Short axle for one driven wheel of a 110 t rail cart. Positions count from the wheel's middle, plus toward the outside of the cart.

- Wheel: bore 160 H7, hub 160 wide, pressed on, key 40 x 22 x 130.
- Spherical roller bearings, bore 130, 64 wide, at +165 and -165.
- Outer side: a loose spacer fills hub to bearing; its mouth has a chamfer of 8.5. A plate with three M12 screws on a radius of 40 clamps the bearing.
- Inner side: a lip seal for a 150 shaft runs between wheel and bearing. Beyond the bearing come a spacer 53 long and a half coupling, bore 100 H7, 95 long, shrunk on, key 28 x 16 x 80.

Loads: 309 kN on the wheel, and 6.9 kN m through the coupling on starting, both ways, at 12.8 rpm. Scale is everywhere. 80 a year.

Each bearing takes 154 kN. Bending matters most at the foot of the outer journal, 87 mm from the bearing's middle: 62 MPa on 130 mm. It reverses with every turn, so that step gets a radius of 10, which the spacer's chamfer clears. Torque gives 48 MPa on the 90 mm left under the coupling's keyseat. 42CrMo4 carries both.

The axle is turned from bar, 540 long, keyseats milled, seats ground. A collar of 180 x 15 locates the wheel and throws scale off. The wheel's seat is 0.08 over size and the coupling's 0.1, so the press carries the torque and the keys back it up.

The seal runs on the axle itself, on a 150 land. The land ends in a cone 3 deep and 7 long that leads it under the lip and leaves the bearing a shoulder of 144. The outer end stops 2 short of the bearing's face, so the plate clamps the ring and not the axle.

The part in CadQuery (millimetres):

```python
"""Drive axle."""

from math import radians, tan
import cadquery as cq

BOX_OFFSET = 165
HUB_L = 160
SEAT_D, HUB_PRESS, BEARING_PRESS = 160, 0.08, 0.03  # the wheels carry their torque by the press, the keys only back it up
BEARING = (130, 230, 64)  # spherical roller bearing 22226
SEAL = (150, 180, 15)
LIP_LEAD = (3, 7)  # depth and length of the cone that leads a seal's land in under the lip
THROWER_D, THROWER_T, DRAW_GAP, LEAD_IN = 180, 15, 2, 1
SEAT_ROOT, JOURNAL_ROOT, LAND_ROOT, BEARING_ROOT, COUPLING_ROOT = 3, 10, 4, 2.5, 5  # radii in the axle's shoulders
BEARING_IN, BEARING_OUT = BOX_OFFSET - BEARING[2] / 2, BOX_OFFSET + BEARING[2] / 2
SPACER_L = BEARING_IN - HUB_L / 2
WHEEL_KEY = (40, 22, 130, 13)
COUPLING_KEY = (28, 16, 80, 10)
END_SCREW_R = 40
COUPLING_BORE = 100
COUPLING_L = 95
COUPLING_PRESS = 0.1  # H7/t6; the half couplings are degreased and shrunk on at 150 C, so that the seat carries the reversing torque and the key only backs it up
AXLE_END = -(BEARING_OUT + SPACER_L + COUPLING_L)
PITCH = {4: 0.7, 5: 0.8, 6: 1, 8: 1.25, 10: 1.5, 12: 1.75, 16: 2, 20: 2.5, 24: 3}
END_TAP = (12, 26, 32)


def tapped(d, length, depth):
    """A tapped blind hole with its drill point, down from the origin."""
    drill_r = (d - PITCH[d]) / 2
    return (
        cq.Workplane("XZ")
        .polyline([
            (0, 0),
            (d / 2, 0),
            (d / 2, -length),
            (drill_r, -length),
            (drill_r, -depth),
            (0, -depth - drill_r / tan(radians(59))),
        ])
        .close()
        .revolve(360, (0, 0, 0), (0, 1, 0))
    )


def key_seat(key, d, z):
    """A keyseat on the +x side of a shaft, given the radius that is left."""
    plane = cq.Plane(origin=(d, 0, z), xDir=(0, 0, 1), normal=(1, 0, 0))
    return cq.Workplane(plane).slot2D(key[2], key[0]).extrude(key[1])


JOURNAL_D, AXLE_TIP = BEARING[0] + BEARING_PRESS, BEARING_OUT - DRAW_GAP
COLLAR = (-HUB_L / 2 - THROWER_T, -HUB_L / 2)
OUTER_STEPS = [(SEAT_D + HUB_PRESS, HUB_L / 2 - DRAW_GAP, SEAT_ROOT), (JOURNAL_D, AXLE_TIP, JOURNAL_ROOT)]
DRIVE_STEPS = [(SEAL[0], -BEARING_IN, LAND_ROOT), (JOURNAL_D, -BEARING_OUT - SPACER_L + DRAW_GAP, BEARING_ROOT), (COUPLING_BORE + COUPLING_PRESS, AXLE_END, COUPLING_ROOT)]
CENTRE_D = 10  # 60 degree centre hole


def step_lead(d):
    """Depth and length of the lead-in on a step of the axle."""
    return LIP_LEAD if d == SEAL[0] else (LEAD_IN, LEAD_IN)


def stepped(steps, start):
    """Half section from the collar's face at start to the end, with a lead-in on each step."""
    way, points = (1 if steps[0][1] > start else -1), []
    for d, end, _ in [(THROWER_D, start, 0), *steps]:
        depth, length = step_lead(d)
        points += [(d / 2, start)] * (end != start) + [(d / 2, end - way * length), (d / 2 - depth, end)]
        start = end
    return points + [(CENTRE_D / 2, start), (0, start - way * CENTRE_D / 2 / tan(radians(30)))]


def shoulder_edge(r, z):
    """Picks the circle of radius r at height z."""
    return lambda e: e.geomType() == "CIRCLE" and abs(e.radius() - r) < 0.01 and abs(e.Center().z - z) < 0.01


def axle(inner_steps):
    body = (
        cq.Workplane("XZ")
        .polyline(stepped(inner_steps, COLLAR[0])[::-1] + stepped(OUTER_STEPS, COLLAR[1]))
        .close()
        .revolve(360, (0, 0, 0), (0, 1, 0))
    )
    for steps, shoulder in zip((inner_steps, OUTER_STEPS), COLLAR):
        for d, end, root in steps:
            body = body.edges().filter(shoulder_edge(d / 2, shoulder)).fillet(root)
            shoulder = end
    end_holes = (
        cq.Workplane("XY", origin=(0, 0, AXLE_TIP))
        .polarArray(END_SCREW_R, 0, 360, 3)
        .eachpoint(lambda loc: tapped(*END_TAP).val().moved(loc))
    )
    return body.cut(key_seat(WHEEL_KEY, SEAT_D / 2 - WHEEL_KEY[3], 0)).cut(end_holes)


result = axle(DRIVE_STEPS).cut(
    key_seat(COUPLING_KEY, COUPLING_BORE / 2 - COUPLING_KEY[3], AXLE_END + COUPLING_L / 2)
)
```
